The tailgate of our small radio-controlled dumper is worked by a chain on each side. This part anchors the right-hand chain to the deck's side rail.

Datum: the rear of two M3 threads in the rail's outer face; x forward, y outward, z up. The other thread is at x 7. The rail is 3 mm thick there and runs from z -8 to 8. The chain's end ring, of 0.8 mm wire, must hang at x 1.5, y 33.6, z 6.5. As the bed tips, the chain swings from 13° forward of upright to 41° behind it. It pulls about 4 N; allow 10 N for a gate stuck with sand. The lowered bed's edge is at z 15.5, and the track runs below z -23. Outdoor use; 200 a year.

The chain hangs almost 34 mm outside the rail, so the bracket is an arm with a foot at one end and an eye at the other. One strip of 1.52 mm steel gives all three: laser-cut, bent twice and painted.

The arm stands on edge, 6.6 mm high, because the chain pulls mostly upward. With 10 N at 41° the upward part gives 7.5 × 32 / 11 = 22 MPa and the rearward part, across the thin way, 6.6 × 32 / 2.5 = 84 MPa. At one corner the two add up to 106 MPa, which mild sheet takes.

The arm leaves the rail behind the eye, and its top is at z 9.1, 6.4 mm under the bed. The foot widens downward round two 3.4 mm holes. The eye's 1.6 mm hole leaves the 0.8 mm ring free to swing.

The part in build123d (millimetres):

```python
"""Right chain bracket, drawn in the machine's axes: x forward, y left, z up. The brief's datum lies at (-94.5, -61.54, 106), and outward is -y here."""

import math
from build123d import *

T15 = 1.52
T30 = 3.04
CLEAR = {1.6: 1.9, 2: 2.3, 2.5: 2.9, 3: 3.4}
RIGHT, LEFT = SIDES = (-1, 1)
RAIL_IN = 58.5
RAIL_OUT = RAIL_IN + T30
ANCHOR, ANCHOR_SCREWS = (-93, 112.5), [(-94.5, 106), (-87.5, 106)]
GATE_HALF = 94.4
CHAIN_HOLE = 1.6


def outline(points, radius=0):
    """A face from corners (x, y) or (x, y, radius); ("arc", x, y) lies on an arc between its neighbours."""
    xy = [Vector(*p[1:]) if p[0] == "arc" else Vector(*p[:2]) for p in points]
    path = []
    for i, p in enumerate(points):
        r = 0 if p[0] == "arc" else p[2] if len(p) == 3 else radius
        if not r:
            path.append((xy[i], p[0] == "arc"))
            continue
        a, b = (xy[i - 1] - xy[i]).normalized(), (xy[(i + 1) % len(xy)] - xy[i]).normalized()
        half = math.acos(a.dot(b)) / 2
        back, cut = r / math.tan(half), r / math.sin(half) - r
        path += [(xy[i] + a * back, False), (xy[i] + (a + b).normalized() * cut, True), (xy[i] + b * back, False)]
    edges = []
    for i, (p, on_arc) in enumerate(path):
        q, next_on_arc = path[(i + 1) % len(path)]
        if on_arc:
            edges.append(Edge.make_three_point_arc(path[i - 1][0], p, q))
        elif not next_on_arc and (q - p).length > 1e-6:
            edges.append(Edge.make_line(p, q))
    face = Face(Wire(edges))
    return face if face.normal_at().Z > 0 else -face


def disc(centre, d):
    return Face(Wire.make_circle(d / 2, Plane((*centre, 0))))


def shifted(points, by, closed=True):
    """The corners moved to the left of their run: inward, on an anticlockwise outline."""
    xy, out = [Vector(*p[:2]) for p in points], []
    for i, p in enumerate(xy):
        runs = [(b - a).normalized() for a, b, real in ((xy[i - 1], p, closed or i), (p, xy[(i + 1) % len(xy)], closed or i < len(xy) - 1)) if real]
        a, b = (Vector(-run.Y, run.X) for run in (runs[0], runs[-1]))
        q = p + (a + b) * (by / (1 + a.dot(b)))
        out.append((q.X, q.Y))
    return out


def strip(points, t):
    """The section of a bent sheet. The points run along one face, with the metal on their left; the inner radius is t, or a corner's third value."""
    near, far = [p[:2] for p in points], shifted(points, t, closed=False)
    for i in range(1, len(points) - 1):
        a, b, c = (Vector(*p[:2]) for p in points[i - 1 : i + 2])
        r, left = points[i][2] if len(points[i]) == 3 else t, (b - a).cross(c - b).Z > 0
        near[i], far[i] = (*near[i], r + t * left), (*far[i], r + t * (not left))
    return outline(near + far[::-1])


def level(z):
    return Plane.XY.offset(z)


def side_plane(y):
    """Sketch in x and z; its normal is -y."""
    return Plane.XZ.offset(-y)


def boss(plane, faces, height):
    extrude([plane * f for f in (faces if isinstance(faces, list) else [faces])], height, dir=plane.z_dir)


def pocket(plane, faces, depth, both=False):
    extrude([plane * f for f in (faces if isinstance(faces, list) else [faces])], depth, dir=-plane.z_dir, both=both, mode=Mode.SUBTRACT)


def cut_out(plane, faces, reach=8):
    pocket(plane, faces, reach, both=True)


def holes(plane, points, d, reach=8):
    cut_out(plane, [disc(p, d) for p in points], reach)


side = RIGHT

x, z = ANCHOR
path = [(ANCHOR_SCREWS[1][0] + 4, -RAIL_OUT), (x - 10.5, -RAIL_OUT), (x - 7.5, -GATE_HALF - T15), (x + 3.5, -GATE_HALF - T15)]
with BuildPart() as bracket:
    boss(level(z - 4), strip(path, T15), 6.6)
    boss(side_plane(-RAIL_OUT), outline([(x - 5, z), (x - 5, 101.5, 1), (path[0][0], 101.5, 1), (path[0][0], z)]), T15)
    holes(side_plane(-RAIL_OUT), ANCHOR_SCREWS, CLEAR[3], 2)
    holes(side_plane(-GATE_HALF), [ANCHOR], CHAIN_HOLE, 2)
    if side == LEFT:
        mirror(bracket.part, Plane.XZ, mode=Mode.REPLACE)

result = bracket.part
```
